A robot's toe hinges on a pin across its foot and is returned by two torsion springs. Design the pin. Datum: its middle.

- Toe: a nylon cradle, 60 mm long, with two M3 inserts 14 mm to each side of the datum. The pin must turn with it.
- Foot: a flanged polymer bush on each side, bore 8 mm. The flanges face each other 73.6 mm apart, and each bush reaches 7 mm outward from there.
- Springs: one between the cradle and each bush, 6.2 mm long, bore 11.5 mm, three turns. They are wound up by as much as 49°, which narrows them.
- Travel is 34°, once a step.
- Load at push-off: 1.05 kN across the pin, shared by the two bushes.
- Floor dust is likely.
- Make 20 a year.

Three jobs along one axis make a stepped pin, turned from both ends in 7075.

The middle is a Ø14 barrel, 60 mm long, which fills the cradle. Two M3 screws cross it, with their heads sunk 3.5 mm, so the pin turns with the toe.

Beyond the barrel, 6.5 mm at Ø10 carries each spring. Wound by 49°, a three-turn spring shrinks from 11.5 to about 10.9 mm inside, so it still does not grip.

The journals are Ø7.95, for a free fit in the 8 mm bushes. Their shoulders stand 73 mm apart, which leaves 0.3 mm of play at each flange.

Floor dust beds in the polymer bushes, and would wear bare aluminium journals down. So the journals alone are hard anodised, 25 µm thick and Ø7.95 when finished. Half of the coating grows outward, so they are turned to Ø7.925 first. The barrel and the arbors are masked, because the coating would lower their fatigue strength.

Each bush carries 525 N. The cradle spreads the load, so the barrel sees about 11.4 N m at a screw hole. There 14³ × π / 32 − 3.4 × 14² / 6 = 158 mm³ is left, which gives 72 MPa before the counterbore. The Ø6 counterbore leaves about 134 mm³, so the stress is 85 MPa. The hole's edge raises that about 2.2 times, to 187 MPa at each push-off, or 94 MPa to each side of the mean. Bare 7075-T6 stands about 130 MPa to each side there, so the barrel holds.

At its shoulder, a coated journal sees 525 N × 3.8 mm = 2.0 N m, or 40 MPa. The corner raises that about 2.5 times, to 100 MPa, or 50 MPa to each side of the mean. Hard anodising can halve the 130 MPa, to 65 MPa, so the journals hold too.

The model, in FreeCAD:

```python
"""Toe pin. The bright barrel, a spring arbor and a journal at each end."""

import FreeCAD as App
import Part
from FreeCAD import Vector

CLEAR = {2.5: 2.9, 3: 3.4, 4: 4.5, 5: 5.5, 6: 6.6, 8: 9.0}
COUNTERBORE = {2.5: 5.0, 3: 6.0, 4: 7.5, 5: 9.0, 8: 14.0}
LEAD_IN = 0.4
TOE_PIN = [(14, 30), (10, 36.5), (8, 43.5)]  # diameter, half length
TOE_PIN_SCREW_X = 14


def turned(profile):
    """A solid of revolution about z, from (radius, z) points."""
    points = [Vector(r, 0, z) for r, z in profile]
    face = Part.Face(Part.makePolygon(points + points[:1]))
    return face.revolve(Vector(0, 0, 0), Vector(0, 0, 1), 360)


def counterbored(top, z, thread, depth, seat):
    """The cutter for a counterbored screw hole that goes down along -y from y = top."""
    over = 1  # clear of the surface at both ends
    down = Vector(0, -1, 0)
    start = Vector(0, top + over, z)
    hole = Part.makeCylinder(CLEAR[thread] / 2, depth + 2 * over, start, down)
    counter = Part.makeCylinder(COUNTERBORE[thread] / 2, seat + over, start, down)
    return hole.fuse(counter)


PIN_SCREWS = [s * TOE_PIN_SCREW_X for s in (1, -1)]
PIN_SEAT = 3.5


def toe_pin_profile():
    (barrel, a), (arbor, b), (journal, c) = [(d / 2, z) for d, z in TOE_PIN]
    journal -= 0.025  # the finished size, with 0.025 mm of hard anodising on the journals alone
    half = [
        (barrel, a - LEAD_IN), (barrel - LEAD_IN, a), (arbor, a), (arbor, b), (journal, b), (journal, c - LEAD_IN),
        (journal - LEAD_IN, c), (0, c)
    ]
    return [(r, -z) for r, z in reversed(half)] + half


pin = turned(toe_pin_profile())
for z in PIN_SCREWS:
    pin = pin.cut(counterbored(TOE_PIN[0][0] / 2, z, 3, TOE_PIN[0][0], PIN_SEAT))

result = pin
Part.show(result)
```
